In a steering actuator a ball screw pushes a rod out of a square aluminium barrel. Something on the rod must stop it from turning with the screw, and this is that part.

- The barrel is 54 mm square inside. Four 6 mm rods run along it, on a square of 46 mm about the axis.
- The push rod is 34 in diameter. At its inner end it has two flats, 30 apart and 20.1 long, between a shoulder and the screw's nut, which is 33 across.
- The screw's torque on the rod is 5 N m in normal use and 10 at peak, in both directions.
- It travels about 180 mm at up to 125 mm/s.
- The barrel is closed by a wiper.
- Turning play shifts the steering: keep it under 2° each way.
- 4 a year.

Sliding on bare aluminium at a light load calls for a plastic. Acetal runs quietly, doesn't score the barrel and mills cleanly from plate, and four pieces need no mould.

The block is 53.4 square, so it has 0.3 on each side. Its corners are cut to 57 across, which clears the four rods by 1 mm. Each side keeps 27 mm of flat. The play therefore lets the rod turn by 0.3 / 13.6, or 1.3°, to which the hole adds 0.3°, and the peak torque presses each side with only 10 / (4 x 0.0136) = 184 N.

The hole grips the rod's flats with 0.08 of play. Pressure there peaks near 12 MPa, which acetal bears. The hole's corners have a 5 mm radius, so a 10 mm cutter can make them. The flat still runs just past the edge of the rod's own. Elsewhere the hole stands clear of the rod.

At 20 thick, the shoe is held between shoulder and nut with 0.1 to spare and needs no screws.

The part in CadQuery (millimetres):

```python
"""Guide shoe. Sits on the push rod's flats and slides in the square barrel, between the tie rods, so that the screw can't turn its nut."""

import cadquery as cq

BARREL_W = 60
BARREL_WALL = 3
PUSH_ROD_D = 34
SHOE_L, SHOE_PLAY, SHOE_DIAGONAL, ROD_FLATS = 20, 0.6, 57, 30


def square(w, h=None):
    return cq.Workplane("XY").rect(w, h or w).extrude(SHOE_L)


hole = (
    cq.Workplane("XY")
    .circle(PUSH_ROD_D / 2 + 1)
    .extrude(SHOE_L)
    .intersect(square(ROD_FLATS + 0.08, 2 * PUSH_ROD_D))
    .edges("|Z")
    .fillet(5)
)

result = (
    square(BARREL_W - 2 * BARREL_WALL - SHOE_PLAY)
    .intersect(square(SHOE_DIAGONAL).rotate((0, 0, 0), (0, 0, 1), 45))
    .cut(hole)
)
```
